Needed: the socket by which a jack slips onto a trailer and locks at quarter turns. The trailer has a stub pipe, 50.8 mm outside and 45 mm long. A 15.9 mm pin crosses stub and socket, 25.4 mm from the socket's open mouth. The other end is welded to the back of a 6 mm steel bracket, whose face lies 38 mm from the jack's leg axis. The bracket is 76 mm wide with 12 mm rounds along both edges, so that the middle 52 mm is flat. The leg pushes up with 35.6 kN, so a loose stub presses hard near the weld. Fitted by hand outdoors, often with mud and paint on the stub. 30,000 a year.

On a loose stub the load bears at the mouth and at the stub's tip, which presses the bore with about 35.6 × (38 + 52)/45 = 71 kN, beside the weld. That decides the root: its outer edge is bevelled 3 mm, so that a 4 mm fillet over the filled bevel has a throat of 4.9 mm; without it, 2.8 mm. The pipe is wider than the bracket's flat, and at its two sides the face falls away, by 0.3 mm at the bevel's inner edge and 1.4 mm under the pipe's outside; there the weld must fill this as well to keep its throat.

The pipe is S355 tube, 63.5 mm outside, bored to 51.5 mm, which leaves 0.7 mm for paint and dirt. I estimate local yield at the rims of the side holes, to be proof tested. At 52 mm long it takes the whole stub with 7 mm to spare.

Two cross bores of 16.5 mm, at right angles and 25.4 mm from the mouth, give the quarter turns. Each is drilled through both walls in one pass, so that the pin lines up. The mouth has a 1 mm chamfer to help it onto the stub.

The part in FreeCAD (millimetres):

```python
"""Pivot pipe, stood on its welded end at z = 0; the open mouth is at the top."""

import FreeCAD as App
import Part
from FreeCAD import Vector

PIPE_CHAMFER = 1
PIPE_D, PIPE_BORE, PIPE_L, PIPE_HOLE, PIPE_HOLE_IN = 63.5, 51.5, 52, 16.5, 25.4
PIPE_BEVEL = 3  # the pipe's root is bevelled under the fillet, and welded through half its wall


r_out, r_in = PIPE_D / 2, PIPE_BORE / 2
profile = Part.makePolygon([
    Vector(r_in, 0, 0),
    Vector(r_in, 0, PIPE_L - PIPE_CHAMFER),
    Vector(r_in + PIPE_CHAMFER, 0, PIPE_L),
    Vector(r_out - PIPE_CHAMFER, 0, PIPE_L),
    Vector(r_out, 0, PIPE_L - PIPE_CHAMFER),
    Vector(r_out, 0, PIPE_BEVEL),
    Vector(r_out - PIPE_BEVEL, 0, 0),
    Vector(r_in, 0, 0),
])
pipe = Part.Face(profile).revolve(Vector(0, 0, 0), Vector(0, 0, 1), 360)

for axis in (Vector(0, 1, 0), Vector(1, 0, 0)):
    start = Vector(0, 0, PIPE_L - PIPE_HOLE_IN) - axis * PIPE_D
    hole = Part.makeCylinder(PIPE_HOLE / 2, 2 * PIPE_D, start, axis)
    pipe = pipe.cut(hole)

result = pipe
Part.show(result)
```
